Cover for a square sauce dispenser. It also carries the hand pump, so the user's palm force ends in it.

- Box: 179 mm square outside. The cover must go on in any of four positions and not slide off.
- It rests on a round tank rim, bearing at about 168 mm diameter. The box's top edge is 2.5 mm below that.
- Pump neck: 33 mm thread at the centre, clamped between a 37.5 mm shoulder below and a 39 mm ring above.
- Spout neck: 16 mm thread, 54 mm in front of the centre, clamped between a flange and a nut, both 25 mm across.
- The two necks belong to one welded pump; their spacing may be 1 mm out.
- Load: 150 N down at the pump neck at the end of a press. With the outlet blocked, 227 N down there and 77 N up at the spout neck.
- Lifted off daily and washed at up to 60 °C.
- Quantity: 3,000 a year.

The palm load sets the thickness. Treated as a plate with a central hole, 1.5 mm of 304 sees about 2.3 x 150 / 1.5² = 153 MPa and sags about 1 mm. At 1.2 mm it would see 240 MPa and yield. The blocked case loads it harder and needs a proof test.

The lid is laser cut and its four skirts are folded on a press brake, with open slits at the corners so that nothing needs welding. It measures 186 x 184 mm outside, so the skirt is 183 x 181 mm inside. That leaves at least 1 mm a side round the box whichever way it is turned. The 8 mm skirt overlaps the box by 4 mm, and its lower corners are rounded to 2 mm for the hands.

The pump's hole is 33.8 mm. The spout's hole is a slot, 16.8 mm wide and 19.8 mm long towards the pump, which takes up the error in spacing while flange and nut still cover it.

The part in CadQuery (millimetres):

```python
"""Lid."""

import math

import cadquery as cq

WIDTH = 186
DEPTH = 184
SKIRT, SKIRT_CORNER, SKIRT_EAR = 8, 2, 1  # the ears narrow the slit at each corner
LID_T = 1.5
BEND_R = 1  # least radius inside a fold
LID_PLAY, LID_SLOT = 0.8, 3  # play round both necks; the spout's hole is longer by the slot, for the welded pump's spacing
SPOUT_Y = -54  # the spout stands in front of the plunger
NECK_D = 33
ADAPTOR_D = 16


def bend_radius(t):
    return max(BEND_R, t)


def flange(reach, length, height, t, corner, ear):
    """A square fold and its leg, running down on the +X side. reach: from the origin to the leg's outer face."""
    r = bend_radius(t) + t
    x, s = reach - r, math.sqrt(0.5)  # the bend's centre is at (x, -r)
    fold = (
        cq.Workplane("XZ")
        .moveTo(x, 0)
        .threePointArc((x + r * s, -r + r * s), (reach, -r))
        .lineTo(reach - t, -r)
        .threePointArc((x + (r - t) * s, -r + (r - t) * s), (x, -t))
        .close()
        .extrude(length / 2, both=True)
    )
    leg = (
        cq.Workplane("YZ", origin=(reach - t, 0, 0))
        .center(0, -(r + height) / 2)
        .rect(length + 2 * ear, height - r)
        .extrude(t)
        .edges("|X")
        .edges("<Z")
        .fillet(corner)
    )
    return fold.union(leg)


r = bend_radius(LID_T) + LID_T
lid = (
    cq.Workplane("XY")
    .rect(WIDTH - 2 * r, DEPTH - 2 * r)
    .circle((NECK_D + LID_PLAY) / 2)
    .moveTo(0, SPOUT_Y)
    .slot2D(LID_SLOT + ADAPTOR_D + LID_PLAY, ADAPTOR_D + LID_PLAY, 90)
    .extrude(-LID_T)
)

# the skirt, slit at the corners
side_flange = flange(WIDTH / 2, DEPTH - 2 * r, SKIRT, LID_T, SKIRT_CORNER, SKIRT_EAR)
end_flange = flange(DEPTH / 2, WIDTH - 2 * r, SKIRT, LID_T, SKIRT_CORNER, SKIRT_EAR)
for turn in (0, 180):
    lid = lid.union(side_flange.rotate((0, 0, 0), (0, 0, 1), turn))
    lid = lid.union(end_flange.rotate((0, 0, 0), (0, 0, 1), turn + 90))

result = lid
```
